- Half of a soft boot that holds the right foot and calf in a leg brace; this half faces the other leg. 20 a year.
- Datum: the floor under the ankle axis, on the foot's centre plane.
- Foot: 280 mm long and 100 mm wide.
- Sole: a flat cloth sole with its top at 14.8 mm; the half is stitched to its margin.
- Other half: meets it on the centre plane, sewn at heel and toe only, so the boot opens in front.
- Ankle hinge: a pivot head 45.7 mm from the centre plane, 90 mm up. Two screw heads above it, 122 and 140 mm up, stand 45 mm from the plane.
- Stirrup: an arm from the sole up to the hinge, its inner face 51.9 mm from the centre plane. At the sole it runs from 56 mm in front of the ankle axis to 24 mm behind it.
- Calf shell: inner face 58 mm from the centre plane at 260 mm height, leaning 8° away going up. It ends at about 347 mm.
- Straps press the boot against calf and instep. It is washed often.

The half has to cushion the leg while slipping past a hinge head and filling a leaning shell. Flat panels would need several darts for that. Padded fabric, 3 mm thick, is stretched over a last and trimmed instead, which gives the whole curve in one piece.

At the sole it reaches 53 mm from the centre plane, or 50 mm inside, half of the foot's width. That is 116 mm in front of the ankle axis; beside the stirrup it stays just under 52 mm and all but touches the arm. It narrows to about 43 mm at the ankle, nearly 3 mm clear of the pivot head, and to 41 mm at 140 mm height, over 3 mm clear of the screw heads. Above that it widens to 65 mm at 338 mm height and follows the calf shell a few millimetres inside it.

The top edge stands at about 379 mm behind, above the shell's rim, so the shell's edge doesn't meet the skin. It dips to about 347 mm at the shin. A slanted, lens-shaped slit, 23 mm wide seen from the front and about 31 mm along the fabric, is cut across the instep near the centre plane; part of it falls in this half.

The part in build123d (millimetres):

```python
"""Right boot inner half."""

import functools
import math
from build123d import *

sin, cos, tan = (lambda a, f=f: f(math.radians(a)) for f in (math.sin, math.cos, math.tan))
SOLE_T = 8
FOOT_PLATE_T = 4.76
BOOT_SOLE_T = 2
FOOT_Z = SOLE_T + FOOT_PLATE_T
BOOT_Z, BOOT_T, BOOT_FRONT = FOOT_Z + BOOT_SOLE_T, 3, -50
BOOT_TOP = [(-58, 338), (-32, 368), (80, 381)]  # y and z of the top edge, which dips at the shin
INSTEP_R, INSTEP_W, INSTEP_TIP, INSTEP_SLANT = 34, 23, 4, 52  # both boots wrap the same way, and leave this slit
INSTEP, INSTEP_REACH = Plane(Pos(9, -70, 103) * Rot(90, 0, 0) * Rot(0, 0, -INSTEP_SLANT)), 50
BOOT = [(0, 53, 53, -216, 70, 2.5, -116), (28, 53, 53, -215, 70, 2.5, -116), (45, 50, 50, -194, 67, 2.4, -96), (60, 46, 46, -156, 62, 2.3, -62), (85, 43, 43, -104, 55, 2.3, -22),
        (110, 42, 42, -64, 51, 2.3, -5), (140, 41, 41, BOOT_FRONT, 51, 2.3, 0), (200, 41.5, 47, BOOT_FRONT, 56, 2.3, 0), (280, 42, 58, BOOT_FRONT, 64, 2.2, 2),
        (338, 42.5, 65, BOOT_FRONT, 66, 2.1, 3), (356, 43, 60, BOOT_FRONT, 64, 2, 3), (372, 44, 46, BOOT_FRONT + 1, 59, 2, 3), (396, 45, 45, BOOT_FRONT + 1, 59, 2, 3)]


def even(rows, count):
    """Rows at even steps, on curves that pass through the given ones and never overshoot them."""
    steps = [math.hypot(b[0] - a[0], max(abs(v - u) for u, v in zip(a[1:5], b[1:5]))) for a, b in zip(rows, rows[1:])]
    rates = [[(v - u) / h for u, v in zip(a, b)] for a, b, h in zip(rows, rows[1:], steps)]
    slopes = [rates[0], *([2 * p * q / (p + q) if p * q > 0 else 0 for p, q in zip(a, b)] for a, b in zip(rates, rates[1:])), rates[-1]]
    for i in range(count):
        s, k = i * sum(steps) / (count - 1), 0
        while k < len(steps) - 1 and s > steps[k]:
            s, k = s - steps[k], k + 1
        t, h = s / steps[k], steps[k]
        yield [(1 + 2 * t) * (1 - t) ** 2 * a + t * (1 - t) ** 2 * h * p + t * t * (3 - 2 * t) * b + t * t * (t - 1) * h * q
               for a, b, p, q in zip(rows[k], rows[k + 1], slopes[k], slopes[k + 1])]


def smooth(sections):
    """A loft through closed splines."""
    return Solid.make_loft([Wire([Edge.make_spline(points, periodic=True, parameters=list(range(len(points) + 1)))]) for points in sections])


def skin(rows, grow=0, bumps=(), count=24, around=28):
    """A smooth solid along Z through the rows (z, x from and to, y front and back, fullness, y of the widest line), grown along its normals; bumps rise on both sides of its front."""
    grid = []
    for z, x0, x1, front, back, n, mid in even(rows, count):
        grid.append([])
        for k in range(around):
            c, s = -cos(360 * k / around), -sin(360 * k / around)
            r = (abs(c) ** n + abs(s) ** n) ** (-1 / n)
            x, y = (x0 + x1) / 2 + (x1 - x0) / 2 * r * c, mid + r * s * (back - mid if s > 0 else mid - front)
            rise = sum(h * math.exp(-(((abs(x) - u) / a) ** 2 + ((z - v) / b) ** 2) ** 2) for u, v, a, b, h in bumps)
            grid[-1].append(Vector(x, y + rise * min(s, 0), z))
    sections = []
    for i, row in enumerate(grid):
        ups = [b - a for a, b in zip(grid[i - 1], grid[i + 1])] if 0 < i < count - 1 else [Vector(0, 0, 1)] * around
        sections.append([p + (row[(k + 1) % around] - row[k - 1]).cross(ups[k]).normalized() * grow for k, p in enumerate(row)])
    return smooth(sections)


@functools.cache
def boot_skin(inner, grow=0):
    """The outside of the boots' outer or inner halves, left and right together."""
    return skin([(z, -halves[inner], halves[inner], front, back, n, mid) for z, *halves, front, back, n, mid in BOOT], grow, count=48, around=40)


def boot_side_view():
    with BuildSketch() as view:
        Polygon((-230, BOOT_Z), (BOOT_TOP[-1][0], BOOT_Z), *BOOT_TOP[::-1], (-230, BOOT_TOP[0][1]), align=None)
        fillet([v for v in view.vertices() if abs(v.X - BOOT_TOP[1][0]) < 1e-6], 30)
    return view.sketch


def instep_slit():
    with BuildSketch() as slit:
        for k, mode in ((1, Mode.ADD), (-1, Mode.INTERSECT)):
            with Locations(Pos(k * (INSTEP_R - INSTEP_W / 2), 0) * Rot(0, 0, 90)):
                Circle(INSTEP_R, mode=mode)
        fillet(slit.vertices(), INSTEP_TIP)
    return slit.sketch


side = 1
inner = True

with BuildPart() as boot:
    with BuildSketch(Plane.YZ):
        add(boot_side_view())
    extrude(amount=side * 80)
    add(boot_skin(inner), mode=Mode.INTERSECT)
    with BuildSketch(INSTEP):
        add(instep_slit())
    extrude(amount=INSTEP_REACH, both=True, mode=Mode.SUBTRACT)
    add(boot_skin(inner, -BOOT_T), mode=Mode.SUBTRACT)

result = boot.part
```
